A lifting carriage of 68 kg runs up a mast on polyamide rollers, 30 mm across and 12 mm wide, and this part is their track on either side. From the mast's rear face and middle plane: the main rollers' axes are 19.5 mm behind, their tyres 91 to 103 mm out, and each presses forward or back with up to 250 N. On one side, further rollers run on both edges of a strip, with tracks 90 and 111 mm out and tyres 30 to 42 mm behind. They travel from 1,063 mm below to 1,075 mm above mid-length. M6 nuts in the mast are 66 mm out, at 150, 450, 756.5 and 1,075.5 mm above and below mid-length. The same part should fit both sides; 600 are used a year.

The track has a constant section over more than two metres, and 600 rails use 1.3 km a year, enough to pay for an extrusion die. In 6063-T6 the section needs only sawing and drilling.

A 4 mm foot lies on the mast, a 5 mm web stands at its outer edge, and a 5 mm lip turns back in. Foot and lip are 31 mm apart, so a 30 mm roller has 1 mm of play. The lip is 21 mm wide, from 90 to 111 mm out, and its two edges are the side rollers' tracks.

A roller presses on the lip 9 mm from the web. If 20 mm of length carries it, 250 × 9 / 83 gives 27 N/mm². The length is 2,185 mm, 18 mm past the highest roller centre. Eight 6.6 mm holes lie symmetrically about the middle, so the rail turned end for end fits the other side.

The model, in FreeCAD:

```python
"""Rail. The mast's rear face is at x = 138 and its middle plane at y = 0; z = 0 is the rail's mid-length."""

import FreeCAD as App
import Part
from FreeCAD import Vector

CLEAR = {3: 3.4, 4: 4.5, 5: 5.5, 6: 6.6, 8: 9, 10: 11, 12: 13.5}  # ISO 273 medium clearance holes
SIDES = (-1, 1)  # below, above mid-length
BUFFER_D = 28
MAST_REAR = 138
TAIL_Z = 105
RAIL_FOOT, RAIL_TRACK, RAIL_FLANGE, RAIL_EDGE_Y, RAIL_Y, RAIL_TOP = 4, 31, 5, 90, 111, 2290
RAIL_MID, RAIL_FOOT_Y, RAIL_SCREW_Y = (TAIL_Z + RAIL_TOP) / 2, 55, 66
RAIL_X = MAST_REAR + RAIL_FOOT
LIFT = 1700
ANCHOR_Z = 480
ARM_REACH = (-25, 79)
LIFT_STOP_Z = (ANCHOR_Z + ARM_REACH[0] - BUFFER_D / 2, ANCHOR_Z + LIFT + ARM_REACH[1] + BUFFER_D / 2)
RAIL_HOLES = sorted(s * d for s in SIDES for d in (150, 450, RAIL_MID - LIFT_STOP_Z[0], LIFT_STOP_Z[1] - RAIL_MID))
X = Vector(1, 0, 0)

RAIL_SECTION = [(MAST_REAR, RAIL_FOOT_Y), (RAIL_X, RAIL_FOOT_Y), (RAIL_X, RAIL_Y - RAIL_FLANGE), (RAIL_X + RAIL_TRACK, RAIL_Y - RAIL_FLANGE), (RAIL_X + RAIL_TRACK, RAIL_EDGE_Y),
                (RAIL_X + RAIL_TRACK + RAIL_FLANGE, RAIL_EDGE_Y), (RAIL_X + RAIL_TRACK + RAIL_FLANGE, RAIL_Y), (MAST_REAR, RAIL_Y)]

half = RAIL_TOP - RAIL_MID
corners = [Vector(x, y, -half) for x, y in RAIL_SECTION]
rail = Part.Face(Part.makePolygon(corners + corners[:1])).extrude(Vector(0, 0, 2 * half))
rail = rail.makeFillet(0.5, [e for e in rail.Edges if e.BoundBox.ZLength > half])
holes = [Part.makeCylinder(CLEAR[6] / 2, 6, Vector(MAST_REAR, RAIL_SCREW_Y, z), X) for z in RAIL_HOLES]
rail = rail.cut(holes)

result = rail
Part.show(result)
```
